Four levers rock side by side on a fixed 4 mm steel rod in a clockwork motor. A plate closes one end of the row; this part closes the other and must be adjustable along the rod, so that the levers swing freely with little end play. The hub that rubs against it is 7.5 mm in diameter. Side loads are about 1 N, and the levers swing less than 10° a few times a minute. It has to come off again with ordinary hand tools for service. Nothing else is within 10 mm of the rod here. One per motor, 150 motors a year.

An adjustable end stop on a plain rod is best made as a ring with a set screw. A clip in a groove would fix the position and pass on every length error of the four hubs as end play.

The ring is 9 mm across, so it covers the whole 7.5 mm face of the hub. Its bore is 4.1 mm and slides easily on the 4 mm rod. The 5 mm length leaves 1.25 mm of metal on each side of an M2.5 thread in the middle. One cross hole is enough for 1 N. The wall is 2.45 mm thick, so a 3 mm set screw stands about half a millimetre proud, which harms nothing in the open space around it.

Free-cutting brass is turned, reamed and parted off in one chucking, which keeps the rubbing face square to the bore. The tapped hole follows.

The part in FreeCAD (millimetres):

```python
"""Lever collar."""

import FreeCAD as App
import Part
from FreeCAD import Vector

SHAFT_D = 4

COLLAR_W = 5

collar = Part.makeCylinder(9 / 2, COLLAR_W)
rims = [e for e in collar.Edges if isinstance(e.Curve, Part.Circle)]
collar = collar.makeChamfer(0.2, rims)

bore = Part.makeCylinder((SHAFT_D + 0.1) / 2, COLLAR_W + 2, Vector(0, 0, -1))
stalk = Part.makeCylinder(2.5 / 2, 6, Vector(0, 0, COLLAR_W / 2), Vector(1, 0, 0))
collar = collar.cut(bore).cut(stalk)

result = collar
Part.show(result)
```
